Two small motors ride behind a robot's elbow and turn with its forearm. This part joins them to the forearm and houses their belts. Datum: the rear end face of the forearm's hub, on its axis; distances in mm, rearward positive.

- Hub: 70 pilot; six M6 threads on a 57 circle, which lie 38 to 53 ahead of the datum.
- Fixed cover ahead: its face lies at -4.
- Drive shafts: at 9.8 left and right, each in a ball bearing 6 x 13 x 5 from 5 to 10.
- Belts: 6 wide, at 15 and 25.6, running to motors 38 above and below the axis. Largest pulley 31 across; the front one's flange reaches forward to 10.8. Belt tension must be gauged in place.
- Motor plate: closes the rear at 30; four M5 at (±41, ±40).
- Motors: 1.85 kg each, centred about 110 behind the datum.
- Connection box on the motors' rear ends: about 0.7 kg, centred about 215 behind the datum.
- Must turn within a 100 radius.
- Dusty; 1,000 a year.

The motors hang about 110 mm behind the hub and weigh 3.7 kg, which gives 4 Nm. The connection box behind them adds 1.5 Nm, so the hub carries only 5.5 Nm. Stiffness is easy to get, so low weight decides: a sand-cast box in heat-treated A356.

The body is 96 x 152 mm with 24 mm corner radii and turns within an 82 mm radius. It starts 2 mm behind the fixed cover and is 32 mm deep. A 20 mm deep pocket takes both belts, one behind the other, because the two large pulleys would overlap in one plane.

The front floor centres on the hub in a 2 mm deep recess. The screw heads sink into it and leave 4 mm under them, so a 55 mm screw reaches 13 mm into its thread. Both shaft bearings sit in the same floor. The front pulley's flange turns only 0.8 mm behind it, and a sand casting can be 1 mm out, so on a bare casting the flange could rub by 0.2 mm. In a 34 mm circle round each bearing seat, which clears the 31 mm flange, any floor that stands further back than 10 mm from the datum is therefore milled off, in the same setting as the seats. That keeps the 0.8 mm; elsewhere the floor stays as cast.

Two 14 mm holes in one side let a gauge reach the belts; rubber plugs close them against the dust. The front and rear faces are milled.

The model, in FreeCAD:

```python
"""Motor carrier. x runs forward, y to the left and z up; the brief's datum lies at x = -68."""

import math
import FreeCAD as App
import Part
from FreeCAD import Vector

GLUE_GAP = 0.02
LEAD_IN = 0.6
STOCK = 3  # on machined faces of castings
COARSE = {3: 0.5, 4: 0.7, 5: 0.8, 6: 1, 8: 1.25, 10: 1.5, 20: 2.5}
TAP_DRILL = {3: 2.5, 4: 3.3, 5: 4.2, 6: 5, 8: 6.8, 10: 8.5, 20: 17.5}
CLEAR = {3: 3.4, 4: 4.5, 5: 5.5, 6: 6.6, 8: 9, 10: 11, 16: 18, 20: 22}
B686 = (6, 13, 5)
SEAL_70 = (70, 85, 8)
WRIST_WHEEL, SHAFT_PINION = (0.8, 36, -0.4), (0.8, 12, 0.4)


def centres(a, b):
    return a[0] * (a[1] + b[1]) / 2


def polar(radius, angle, about=(0, 0)):
    return about[0] + radius * math.cos(math.radians(angle)), about[1] + radius * math.sin(math.radians(angle))


def circle(diameter, count, start=0, about=(0, 0)):
    return [polar(diameter / 2, start + 360 * k / count, about) for k in range(count)]


def paired(*points):
    return [(u, side * v) for u, v in points for side in (1, -1)]


def corners(x, y):
    return paired((x, y), (-x, y))


AXIS = (0, 0)
SPINDLE_SCREWS = circle(57, 6, 30)
CARRIER_FRONT, HUB_END, CARRIER_FLOOR, CARRIER_REAR, CARRIER = -66, -68, -78, -98, (96, 152, 24)
CARRIER_SCREWS = corners(41, 40)
BELT_PORTS = paired((-88, 20))
BELT_PORT = 14
PINION_Y = 29
SHAFT_Y = PINION_Y - centres(WRIST_WHEEL, SHAFT_PINION)
SHAFTS = [(SHAFT_Y, 0), (-SHAFT_Y, 0)]


def hull(x, circles):
    """A band at x round circles (y, z, radius), given anticlockwise."""
    pairs = list(zip(circles, circles[1:] + circles[:1]))
    normals = [math.degrees(math.atan2(b[1] - a[1], b[0] - a[0]) - math.acos((a[2] - b[2]) / math.dist(a[:2], b[:2]))) for a, b in pairs]
    edges = []
    for k, (a, b) in enumerate(pairs):
        start, sweep = normals[k - 1], (normals[k] - normals[k - 1]) % 360
        arc = [Vector(x, *polar(a[2], start + sweep * t, a)) for t in (0, 0.5, 1)]
        edges.append(Part.Arc(*arc).toShape())
        edges.append(Part.LineSegment(arc[2], Vector(x, *polar(b[2], normals[k], b))).toShape())
    return Part.Wire(edges)


def rounded(width, height, radius):
    """The corner circles of a rounded rectangle."""
    y, z = width / 2 - radius, height / 2 - radius
    return [(-y, -z, radius), (y, -z, radius), (y, z, radius), (-y, z, radius)]


def prism(circles, start, end, draft):
    """A band between two levels that narrows by its draft."""
    inset = abs(end - start) * math.tan(math.radians(draft))
    far = [(y, z, radius - inset) for y, z, radius in circles]
    return Part.makeLoft([hull(start, circles), hull(end, far)], True, True)


def bore(body, points, start, *steps, edge=LEAD_IN):
    """Stepped holes: (diameter, down to level) from start, with a lead-in at the mouth."""
    way = Vector(math.copysign(1, steps[0][1] - start), 0, 0)
    for y, z in points:
        if edge:
            radius = steps[0][0] / 2
            body = body.cut(Part.makeCone(radius + edge, radius, edge, Vector(start, y, z), way))
        level = start
        for d, end in steps:
            body = body.cut(Part.makeCylinder(d / 2, abs(end - level), Vector(level, y, z), way))
            level = end
    return body


def holes(body, points, start, *steps):
    return bore(body, points, start, *steps, edge=0)


def tapped(body, points, size, start, end):
    """Blind threads; the drill goes on for two and a half pitches."""
    return holes(body, points, start, (size, end), (TAP_DRILL[size], end + math.copysign(2.5 * COARSE[size], end - start)))


def cast_motor_carrier():
    body = prism(rounded(*CARRIER), CARRIER_REAR - STOCK, CARRIER_FRONT + STOCK, 1.5)
    pocket = prism([(0, -46, 22), (2, 0, 36), (0, 46, 22), (-2, 0, 36)], CARRIER_REAR - STOCK, CARRIER_FLOOR, 2)
    rim = [e for e in pocket.Edges if all(abs(v.X - CARRIER_FLOOR) < 1e-4 for v in e.Vertexes)]
    return body.cut(pocket.makeFillet(2, rim))


part = cast_motor_carrier()
# the stock comes off the front and rear faces
part = part.common(Part.makeBox(CARRIER_FRONT - CARRIER_REAR, 200, 200, Vector(CARRIER_REAR, -100, -100)))
part = bore(part, [AXIS], CARRIER_FRONT, (SEAL_70[0], HUB_END))
part = holes(part, SPINDLE_SCREWS, CARRIER_FLOOR, (11, CARRIER_FLOOR + 6), (CLEAR[6], HUB_END))
# in the same setting as these seats, high spots of the cast floor are milled down to CARRIER_FLOOR in a 34 circle round each
part = bore(part, SHAFTS, CARRIER_FLOOR, (B686[1] + GLUE_GAP, CARRIER_FLOOR + B686[2]), (11, HUB_END), edge=0.4)
part = tapped(part, CARRIER_SCREWS, 5, CARRIER_REAR, CARRIER_REAR + 12)
for x, z in BELT_PORTS:
    part = part.cut(Part.makeCylinder(BELT_PORT / 2, CARRIER[0] / 2 - 24, Vector(x, 24, z), Vector(0, 1, 0)))

result = part.removeSplitter()
Part.show(result)
```
